Thirty a year, please, of the piece that holds a clear plastic window down along an island in a coolant pocket. The island is a strip with half-round ends, 21 mm wide, and coolant that must stay in view lies all round it.

Thirteen M5 bolts stand on its centre line. From the first one, they are at 0, 18.75 and 37.5 mm, then every 25 mm up to 287.5. Each is tightened to 2 kN through a spring washer that bears on a ring of 8.6 to 10 mm diameter. Pressure under the window, 2.1 bar at most, lifts it along this line with 12.5 N/mm. The window is 10 mm polycarbonate and creeps if pressed hard at one point. The bolts leave 6 mm of height for this piece. It is indoors, at up to 60 °C, and gets wet with glycol when the plate is opened.

Straight on the plastic, a washer's ring of about 20 mm² would press with 2000 / 20 = 100 MPa, more than polycarbonate bears. A steel bar between them spreads the force over 21 x 25 mm per bolt, about 4 MPa.

The bar copies the island: 21 mm wide with round ends, 308.5 long. It covers no coolant.

Thickness is 4 mm, within the 6 allowed. The tightened bolts press it on the plastic with 2000 / 25 = 80 N/mm, and as the spring washers are soft, the pressure under the window adds little to that. Between bolts 25 mm apart the bending moment is at most 80 x 25² / 8 = 6250 N mm. Through a hole the section modulus is 15.2 x 4² / 6 = 40.5 mm³, which gives 154 MPa, below the 205 MPa or so at which 304 stainless yields. That steel also needs no paint against glycol.

It is laser cut from sheet, with the edges chamfered and the surface passivated. The 5.8 mm holes let all thirteen bolts enter freely and leave the washer its full seat.

The model, in FreeCAD:

```python
"""Upper bar. The first bolt is at x = -150, y = 79.5; the face on the window is at z = 0."""

import FreeCAD as App
import Part
from FreeCAD import Vector

PITCH_X, PITCH_Y = 25, 26.5
BEND_R = 0.75 * PITCH_X  # from the first bolt to the second
ARM_X = -6 * PITCH_X
UPPER_Y = 3 * PITCH_Y
ROW_START, ROW_END = -4.5 * PITCH_X, 5.5 * PITCH_X
CLAMP_T = 4
CLAMP_HOLE = 5.8
LAND = 10.5  # from a bolt line to the coolant


def row(first, last, pitch):
    return [first + i * pitch for i in range(round((last - first) / pitch) + 1)]


BAR_COLUMNS = row(ROW_START, ROW_END, PITCH_X)
UPPER_BOLTS = [(x, UPPER_Y) for x in [ARM_X, ARM_X + BEND_R, *BAR_COLUMNS]]


def rib(bolts, land=LAND):
    """A round-ended strip along a row of bolts."""
    (x0, y), (x1, _) = bolts[0], bolts[-1]
    a, b = Vector(x0, y - land, 0), Vector(x1, y - land, 0)
    c, d = Vector(x1, y + land, 0), Vector(x0, y + land, 0)
    edges = [
        Part.LineSegment(a, b).toShape(),
        Part.Arc(b, Vector(x1 + land, y, 0), c).toShape(),
        Part.LineSegment(c, d).toShape(),
        Part.Arc(d, Vector(x0 - land, y, 0), a).toShape(),
    ]
    return Part.Face(Part.Wire(edges))


holes = [
    Part.makeCylinder(CLAMP_HOLE / 2, CLAMP_T + 2, Vector(x, y, -1))
    for x, y in UPPER_BOLTS
]
result = rib(UPPER_BOLTS).extrude(Vector(0, 0, CLAMP_T)).cut(holes)
Part.show(result)
```
